- Locks the folding joint of a drone's arm; turned by bare or gloved hand, without tools.
- Datum: the plane where the joint's halves meet; x runs outward along the arm.
- Two half shells overlap from x 0 to 54 and form a barrel 46.4 mm across. The outer half carries an M50 x 3 male thread from x 26 to 42. The inner half ends in a cone, 46.4 mm at x 48 to 45 mm at x 54. The outer half has the same cone 3 mm further in, from x 45 to 51, so that the part bears on the inner half's.
- Beyond lie a 45 mm ring, to x 80, and the 40 mm arm tube.
- The joint's frame ends at x 18.2. Allow 3 mm of further travel for wear.
- Unlocked, the part must clear x 54 and stay on the arm.
- Thrust bends the joint with up to 78 N m; vibration must not loosen it.
- Outdoors, with fertiliser dust. 12,000 a year.

The sleeve has to hold two half shells together as one tube and draw them tight. A female M50 x 3 thread pulls it inward until its own cone wedges on the inner half. The thread's lead angle is only about 1 degree, so friction keeps it locked.

It starts at x 21.5, which leaves 3.3 mm to the frame: the 3 mm for wear and a little over. Beyond the cone the bore stays wide enough for the 45 mm ring, then closes to 40.6 mm at the end. That lip guides the sleeve on the tube when it is unscrewed and slid back.

The grip is 55 mm across, or 58 mm over its 24 ribs for a gloved hand; the neck behind it slims to about 50 mm.

PA6-GF30 is moulded as a plain tapered cup. Thread and cone are then cut on a lathe in one piece of work, so they share an axis, and the mould needs no unscrewing core.

CAD program (CadQuery, mm):

```python
"""Lock sleeve."""

import math
import cadquery as cq

DRAFT = 1  # degrees, on moulded walls
RIB_DRAFT = 0.6
ARM_D = 40
HINGE_D = 46.4
NOSE_L = 54
HINGE_END = 80
THREAD_D = 50
CONE_FROM, RING_END_D = 48, 45  # the cone on which the sleeve draws the half shells together
SLEEVE_D, SLEEVE_FROM, SLEEVE_NECK, SLEEVE_NECK_D, SLEEVE_END, SLEEVE_RIBS, SLEEVE_THREAD_TO = 55, 21.5, 62, 50.4, 86, 24, 45
TAKE_UP = 3  # how much further the sleeve can go on than drawn
SLEEVE_LIP = HINGE_END + TAKE_UP


def tan(degrees):
    return math.tan(math.radians(degrees))


SLEEVE_NECK_R = (RING_END_D + (HINGE_D - RING_END_D) / (NOSE_L - CONE_FROM)) / 2  # the cone's, 1 short of its end
SLEEVE_BORE = [(SLEEVE_FROM, THREAD_D / 2), (SLEEVE_THREAD_TO, THREAD_D / 2), (CONE_FROM, HINGE_D / 2), (NOSE_L - 1, SLEEVE_NECK_R), (SLEEVE_LIP, SLEEVE_NECK_R)]
moulded = False

r, neck, lip = SLEEVE_D / 2, SLEEVE_NECK_D / 2, ARM_D / 2 + 0.3
grip_r, end_r = r - (NOSE_L - SLEEVE_FROM) * tan(DRAFT), neck - (SLEEVE_END - SLEEVE_NECK) * tan(DRAFT)
inside = [(SLEEVE_FROM, 23.2), (CONE_FROM, 22.85), (NOSE_L, 22.5), (SLEEVE_LIP, 22.2)] if moulded else SLEEVE_BORE
sleeve = (
    cq.Workplane("XZ")
    .polyline([(SLEEVE_FROM, r), (NOSE_L, grip_r), (SLEEVE_NECK, neck), (SLEEVE_END - 2, end_r), (SLEEVE_END, end_r - 2), (SLEEVE_END, lip), (SLEEVE_LIP, lip), *inside[::-1]])
    .close()
    .revolve(360, (0, 0, 0), (1, 0, 0))
)
grip = (  # the grip
    cq.Workplane("YZ", origin=(SLEEVE_FROM, 0, 0))
    .polarArray(r, 0, 360, SLEEVE_RIBS)
    .rect(3, 3.6)
    .extrude(NOSE_L - SLEEVE_FROM, taper=RIB_DRAFT)
)

result = sleeve.union(grip)
```
